This piece joins a wheel to its driven axle on a small field robot, four to a robot and 40 a year. Measured outward from the axle's 32 mm collar, the axle is 24.97 mm thick up to 27 mm and has an M16 thread from 31 mm for a nut with a 40 mm washer; its key, 8 mm wide and round-ended, lies from 2 to 24 mm and stands 3 mm proud. The rim's 3 mm disc, with a 48 mm bore and three M8 screws on an 82 mm circle, must seat 23 mm out, inside a barrel of 120 mm bore, and the wheel may take 130 N·m in damp grass and dust.

The key decides the material. 130 N·m at 13.7 mm radius is 9.5 kN, on a straight flank of about 14 × 3.7 mm: some 185 MPa. That leaves mild steel little margin, so I choose C45, turned in two chuckings and then broached.

The body is 46 mm thick and 32 mm long. It ends 5 mm beyond the axle's seat, so the nut clamps the hub against the collar and not the axle's own step.

A flange of 104 × 10 mm puts its outer face at 23 mm, where the rim seats. Its three holes are tapped M8 right through, so the wheel comes off from outside without loose nuts. A spigot of 47.6 mm centres the rim's 48 mm bore and carries its weight while the screws go in. The bore has a lead-in at the collar's end.

The part in build123d (millimetres):

```python
"""Hub. z runs outward along the axle, and the collar's face lies at z = 230."""

import math
from build123d import *

def sin(degrees):
    return math.sin(math.radians(degrees))


def cos(degrees):
    return math.cos(math.radians(degrees))


UP = (0, 0, 1)
DOWN = (0, 0, -1)


def spot(x, y, z, way=UP):
    return Location(Plane((x, y, z), z_dir=way))


def ring(count, circle, z, first=0, way=UP):
    return [spot(circle / 2 * cos(a), circle / 2 * sin(a), z, way) for a in (first + 360 / count * k for k in range(count))]


def sunk(spots, depth):
    return [s * Pos(0, 0, -depth) for s in spots]


LEAD_IN = 0.5
RIM_T = 3
RIM_FACE, RIM_BORE = 253, 48
WHEEL_BOLTS = ring(3, 82, RIM_FACE + RIM_T, 90)
AXLE_D = 25
COLLAR_END = 230
HUB_D, HUB_FLANGE, HUB_T, HUB_END = 46, 104, 10, 262
KEY_W = 8
LOW, HIGH = (Align.CENTER, Align.CENTER, Align.MIN), (Align.CENTER, Align.CENTER, Align.MAX)
CUT = Mode.SUBTRACT


def bore(spots, d, depth):
    with Locations(*spots):
        Cylinder(d / 2, depth, align=HIGH, mode=CUT)


def rod(d, z0, z1, mode=Mode.ADD):
    with Locations((0, 0, z0)):
        Cylinder(d / 2, z1 - z0, align=LOW, mode=mode)


def block(x0, x1, y0, y1, z0, z1, r=0, mode=Mode.ADD, plane=Plane.XY):
    with BuildSketch(plane.offset(z0)) as outline:
        with Locations(((x0 + x1) / 2, (y0 + y1) / 2)):
            RectangleRounded(x1 - x0, y1 - y0, r) if r else Rectangle(x1 - x0, y1 - y0)
    extrude(outline.sketch, z1 - z0, mode=mode)


def turned(*points, mode=Mode.ADD, at=Pos()):
    """A profile of (radius, z) revolved about z."""
    with BuildSketch(Plane.XZ) as profile:
        Polygon(*points, align=None)
    revolve(at * profile.sketch, Axis(at.position, Plane(at).z_dir), mode=mode)


def seat(spots, d, depth):
    """A bore that takes a pilot, a bush or a bearing."""
    bore(spots, d, depth)
    with Locations(*spots):
        Cone(d / 2 - LEAD_IN, d / 2 + LEAD_IN, 2 * LEAD_IN, align=HIGH, mode=CUT)


def keyed_bore(d, key, z0, z1):
    rod(d, z0, z1, CUT)
    block(0, d / 2 + key * 0.42, -key / 2, key / 2, z0, z1, mode=CUT)


r, face = HUB_D / 2, RIM_FACE - HUB_T
with BuildPart() as hub:
    turned((0, COLLAR_END), (r, COLLAR_END), (r, face), (HUB_FLANGE / 2, face), (HUB_FLANGE / 2, RIM_FACE), (RIM_BORE / 2 - 0.2, RIM_FACE), (RIM_BORE / 2 - 0.2, HUB_END - 1), (r - 0.2, HUB_END), (0, HUB_END))
    seat([spot(0, 0, COLLAR_END, DOWN)], AXLE_D, HUB_END - COLLAR_END)
    keyed_bore(AXLE_D, KEY_W, COLLAR_END, HUB_END)
    bore(sunk(WHEEL_BOLTS, RIM_T), 8, HUB_T)

result = hub.part
```
